A switch on a linear stage is clamped to a slotted rail by two M3 screws, 7 mm apart. The screws need something to pull against inside the slot.

- The slot is 6.5 mm wide and 3 high. Its opening is 5 wide between lips 1 thick, and its inner corners have a radius of 0.4.
- The piece slides in from the end of the slot, moves by hand while loose, and can't turn as the screws are tightened.
- When tight, the switch must rest on the lips and not on this piece.
- Three pieces share about 95 mm of slot and need room to be set.
- The load is the clamping force of the two screws.

Each stage takes three, so 30,000 are needed a year.

A T-section fits the slot and can't turn in it. It is the same all along, so I extrude it in 6063-T6, saw it off at 18 mm, and drill and tap it in a jig.

The flange is 6.2 wide and 2.7 high, the tongue 4.7 wide. Each has 0.3 mm of play, enough to slide by hand. The tongue rises 0.8 mm between lips 1 mm thick. Drawn up tight, it stays 0.2 mm below their outer face, so the switch clamps on the lips. It also brings the thread to 3.5 mm, seven turns of M3, where the flange alone would give 2.7.

The two threads sit 7 mm apart about the middle. Three plates take 54 of the 95 mm, which leaves 41 mm to set them in.

CAD program (OpenSCAD, mm):

```openscad
// Nut plate.

$fn = 96;

SENSOR_W = 8.5;
SENSOR_H = 5;
SENSOR_WALL = 1;
SENSOR_OPENING = 5;
SENSOR_R = 0.4;
SLIDER_L = 18;
// two M3 each; drawn up tight, the tongue stays under the lips
SLIDER_PLAY = 0.3;
SLIDER_TONGUE = 0.8;
SLIDER_HOLE_PITCH = 7;
SLIDER_H = SENSOR_H - 2 * SENSOR_WALL - SLIDER_PLAY + SLIDER_TONGUE;
SIDES = [-1, 1];
eps = 0.01;

// A rounded rectangle centred in x, standing on the x axis.
module standing_rounded(w, h, r) {
    offset(r = r)
        offset(delta = -r)
            translate([-w / 2, 0])
                square([w, h]);
}

// A T that fills the sensor rail's slot.
module slider_section() {
    standing_rounded(SENSOR_W - 2 * SENSOR_WALL - SLIDER_PLAY, SLIDER_H - SLIDER_TONGUE, SENSOR_R);
    standing_rounded(SENSOR_OPENING - SLIDER_PLAY, SLIDER_H, SENSOR_R);
}

module plate() {
    difference() {
        rotate([90, 0, 0])
            linear_extrude(height = SLIDER_L, center = true)
                slider_section();
        for (end = SIDES)  // M3
            translate([0, end * SLIDER_HOLE_PITCH / 2, -eps])
                cylinder(h = SLIDER_H + 2 * eps, r = 3 / 2);
    }
}

plate();
```
